Design the screen round a bank of eight RJ45 jacks. Sizes in mm, from the board's top, the panel's front and the bank's middle.

The plastic body is 126.6 × 12.6, from 0.2 to 18 back. It shows through a 127.5 × 13.3 window. The ports are at 15.875 pitch, each 11.9 × 6.8 from 2.6 up, with latch slots above. The body has recesses for the screen, open to the front: at each port one 12.9 wide and 2.7 high, centred 6 up and reaching 6 back; and in its underside, 15.9 and 47.6 either side, four 3.6 wide and 0.4 high, reaching 4.3 back. The plug's metal shell, up to 11.68 wide, must be earthed. So must a steel cover whose underside is at 14.4.

Contact carriers go into the body from behind, and the screen has to keep them in. Each has a moulding stub at the middle of its rear, up to 3 wide and ending 1.4 up.

The board is 1.6 thick, with tracks on top and 1.4 earth holes: 63.4 either side, 11.5 back; 0 and 31.75 either side, 18.1 back; 15.9 and 47.6 either side, 4 back. 60,000 a year.

It has to be spring, screen and solder tag at once, so I take spring-temper brass, 0.2 thick and nickel plated. A progressive die folds it from one piece. The rear flap stays open until the carriers are in, then folds down. It ends 0.8 above the tracks and has notches for the stubs.

Two fingers a port, 4.8 long and 2.4 wide, lean into the plug's way, and the widest shell spreads each by 0.2: 4.8 N/mm × 0.2 gives about 1 N.

Four springs cut from the top, 9 long and 4 wide, touch the cover. Bent down by 4 degrees they press with about 0.7 N each. Formed with their crests level with the cover's underside, at 14.4, they would press with nothing. So the die forms them 4 degrees steeper, with the free crests 15.0 up, and the model draws them free. The tips of fingers and springs turn away from what they rub on.

Nine pins go into the board. Four of them are on tabs tucked under the body, which tie down the lower edge of the face, where it would otherwise be free over the whole width.

The model, in FreeCAD:

```python
"""Jack shield, its springs drawn free, 4 degrees above where the cover presses them."""

from math import cos, radians, sin, tan

import FreeCAD as App
import Part
from FreeCAD import Vector

FACE_H = 44.45 / 2 - 0.8
TRAY_T = 1.5
PORTS = 8
PORT_PITCH = 15.875
BANK_W = PORTS * PORT_PITCH
COVER_T = 0.8
COATS = 0.15
COVER_TOP = FACE_H - TRAY_T - COATS
STANDOFF_H = 3
BOARD_T = 1.6
BOARD_TOP = STANDOFF_H + BOARD_T
TAIL_END = -BOARD_T - 0.5
JACK_H = 12.6
JACK_D = 18
CAVITY_W, CAVITY_H, CAVITY_Z = 11.9, 6.8, 2.6
LATCH_W, LATCH_STEP, KEY_W, KEY_H = 6.3, 1.3, 4.06, 2.5
SHIELD_T, SHIELD_R, SHIELD_EDGE = 0.2, 0.2, 0.4  # spring-temper sheet, inside radius, lower edge of its face
FLAP_EDGE = 0.8  # the rear flap shuts the inserts in and stays clear of the tracks
GATE_W, GATE_H = 3.6, 2.2  # notches in the flap, for the stubs of the inserts' gates
FINGER_W, FINGER_L, FINGER_ANGLE, RELIEF = 2.4, 4.8, 85, 0.3  # fingers, which the plug's shell spreads by 0.2 each
FINGER_X, FINGER_Z = CAVITY_W / 2 + SHIELD_T, CAVITY_Z + CAVITY_H / 2
CURL_L, CURL_ANGLE = 0.8, 20  # the tips of fingers and springs turn away from what they rub on
SPRING_W = 4
SPRING_Y = 14
SPRING_L = 9
SPRING_ROOM = 10.5
SPRING_FREE = 4  # degrees by which the cover presses the springs down
TUCK_W, TUCK_L, FRONT_PIN_Y = 3, 3, 4  # tabs under the housing tie the face's lower edge to the board
PIN_W, SIDE_PIN_Y, REAR_PINS = 1, 11.5, (-2 * PORT_PITCH, 0, 2 * PORT_PITCH)  # solder pins of the shield


def row(count, pitch):
    return [(i - (count - 1) / 2) * pitch for i in range(count)]


PORT_X = row(PORTS, PORT_PITCH)
SPRING_H = COVER_TOP - COVER_T - (BOARD_TOP + JACK_H + SHIELD_T)
SHIELD_X, SHIELD_Z, FLAP_Y = (BANK_W - SHIELD_T) / 2, JACK_H + SHIELD_T / 2, JACK_D + SHIELD_T / 2  # middle of the sheet
SIDE_PINS = [(-SHIELD_X, SIDE_PIN_Y), (SHIELD_X, SIDE_PIN_Y)]
TUCK_X = row(PORTS // 2, 2 * PORT_PITCH)  # tabs and springs


def toward(point, length, angle):
    return point[0] + length * cos(radians(angle)), point[1] + length * sin(radians(angle))


def bent(line, t, r, width):
    """A bent sheet, from the corners of its middle line and their inside radius, half its width each side of XY."""
    up = Vector(0, 0, 1)
    points = [Vector(x, y, -width / 2) for x, y in line]
    ways = [(b - a).normalize() for a, b in zip(points, points[1:])]
    edges, starts, ends = [], [], []
    for side in (t / 2, -t / 2):
        start = points[0] + up.cross(ways[0]) * side
        starts.append(start)
        for corner, u, v in zip(points[1:], ways, ways[1:]):
            half = u.getAngle(v) / 2
            trim = (r + t / 2) * tan(half)
            centre = corner + (v - u).normalize() * ((r + t / 2) / cos(half))
            a = corner - u * trim + up.cross(u) * side
            b = corner + v * trim + up.cross(v) * side
            middle = centre + (corner - centre).normalize() * (a - centre).Length
            edges += [Part.LineSegment(start, a).toShape(), Part.Arc(a, middle, b).toShape()]
            start = b
        end = points[-1] + up.cross(ways[-1]) * side
        edges.append(Part.LineSegment(start, end).toShape())
        ends.append(end)
    edges += [Part.LineSegment(*starts).toShape(), Part.LineSegment(*ends).toShape()]
    section = Part.Face(Part.Wire(Part.sortEdges(edges)[0]))
    return section.extrude(Vector(0, 0, width))


def bent_yz(line, width):
    """A bent piece of the shield, with its section in the YZ plane."""
    return bent(line, SHIELD_T, SHIELD_R, width).rotated(Vector(0, 0, 0), Vector(1, 1, 1), 120)


def block(w, d, h, x, y, z):
    """A box centred on x and y, standing on z."""
    return Part.makeBox(w, d, h, Vector(x - w / 2, y - d / 2, z))


SHIELD_WRAP = [(SHIELD_T / 2, SHIELD_EDGE), (SHIELD_T / 2, SHIELD_Z), (FLAP_Y, SHIELD_Z), (FLAP_Y, FLAP_EDGE)]
SHIELD_ENDS = [(-SHIELD_X, 0), (-SHIELD_X, SHIELD_Z), (SHIELD_X, SHIELD_Z), (SHIELD_X, 0)]
FINGER_CREST = toward((FINGER_X, SHIELD_T / 2), FINGER_L, 180 - FINGER_ANGLE)
FINGER_LINE = [(PORT_PITCH / 2 - 1, SHIELD_T / 2), (FINGER_X, SHIELD_T / 2), FINGER_CREST, toward(FINGER_CREST, CURL_L, 90 - CURL_ANGLE)]
# The crest under the cover is SPRING_L forward and SPRING_H up from the root; the free spring is turned up from there
SPRING_CREST = toward(toward((SPRING_Y, SHIELD_Z), SPRING_L, 180 - SPRING_FREE), SPRING_H, 90 - SPRING_FREE)
SPRING_LINE = [toward(SPRING_CREST, CURL_L, 180 + CURL_ANGLE - SPRING_FREE), SPRING_CREST, (SPRING_Y, SHIELD_Z), (SPRING_Y + 1, SHIELD_Z)]
FRONT_PIN_LINE = [(FRONT_PIN_Y, TAIL_END), (FRONT_PIN_Y, SHIELD_T / 2), (TUCK_L, SHIELD_T / 2)]
TUCK_LINE = [(TUCK_L, SHIELD_T / 2), (SHIELD_T / 2, SHIELD_T / 2), (SHIELD_T / 2, CAVITY_Z)]

fold = SHIELD_T + SHIELD_R
fingers = [
    bent([(side * x, y) for x, y in FINGER_LINE], SHIELD_T, SHIELD_R, FINGER_W).translated(Vector(0, 0, FINGER_Z))
    for side in (1, -1)
]
tuck = [bent_yz(FRONT_PIN_LINE, PIN_W), bent_yz(TUCK_LINE, TUCK_W)]
spring = bent_yz(SPRING_LINE, SPRING_W)

wrap = bent_yz(SHIELD_WRAP, BANK_W - 2 * fold)
ends = (
    bent(SHIELD_ENDS, SHIELD_T, SHIELD_R, JACK_D + SHIELD_T - 4 * fold)
    .rotated(Vector(0, 0, 0), Vector(1, 0, 0), 90)
    .translated(Vector(0, (JACK_D + SHIELD_T) / 2, 0))
)
side_pins = [block(SHIELD_T, PIN_W, -TAIL_END, x, y, TAIL_END) for x, y in SIDE_PINS]
rear_pins = [block(PIN_W, SHIELD_T, FLAP_EDGE - TAIL_END, x, FLAP_Y, TAIL_END) for x in REAR_PINS]
gates = [block(GATE_W, SHIELD_T, GATE_H, x, FLAP_Y, 0) for x in PORT_X]
shield = wrap.multiFuse([ends] + side_pins + rear_pins).removeSplitter().cut(gates)

# RJ45 openings with their two latch slots
for width, height in [(CAVITY_W, CAVITY_H), (LATCH_W, CAVITY_H + LATCH_STEP), (KEY_W, CAVITY_H + KEY_H)]:
    shield = shield.cut([block(width, SHIELD_T, height, x, SHIELD_T / 2, CAVITY_Z) for x in PORT_X])

finger_h = FINGER_W + 2 * RELIEF
shield = shield.cut([
    block(2 * (FINGER_X + fold), SHIELD_T, finger_h, x, SHIELD_T / 2, FINGER_Z - finger_h / 2)
    for x in PORT_X
])
shield = shield.cut([
    block(SPRING_W + 2 * RELIEF, SPRING_ROOM + fold, SHIELD_T, x, SPRING_Y + fold - (SPRING_ROOM + fold) / 2, JACK_H)
    for x in TUCK_X
])

details = [piece.translated(Vector(x, 0, 0)) for x in PORT_X for piece in fingers]
details += [piece.translated(Vector(x, 0, 0)) for x in TUCK_X for piece in [spring] + tuck]

result = shield.multiFuse(details).removeSplitter()
Part.show(result)
```
